Hair and fine dust creep along the end of a vacuum robot's brush and ruin its small ball bearing; this part has to keep them out. The brush's 4 mm journal turns at 1,200 rpm, and between its flange, 25 mm across, and the fixed bearing holder, 16 mm across with the 9 mm bearing flush in its face, there are 2.2 mm along the axis. The drive has little torque to spare, the part is fitted by hand from the journal's end before the bearing, and 20,000 are needed a year.

A rubber lip would seal better, but it would rub all the time on a drive with little torque to spare. Felt catches dust in its fibres and needs no pressure, so a plain felt washer is enough.

It is 2 mm thick in a 2.2 mm gap. The 0.2 mm left over keeps it from being clamped between the turning flange and the fixed holder. The bore is 3.7 mm, under the journal's 4 mm, so the washer grips the journal and turns with it. Hair then finds no gap along the shaft.

The outside is 16 mm, the same as the holder's face, so dirt has a path of 3.5 mm between felt and holder before it meets the bearing.

Washers like this are cut from sheet on a steel-rule die, many at a stroke.

CAD program (CadQuery, mm):

```python
"""Felt washer."""

import cadquery as cq

result = cq.Workplane("XY").circle(16 / 2).circle(3.7 / 2).extrude(2)
```
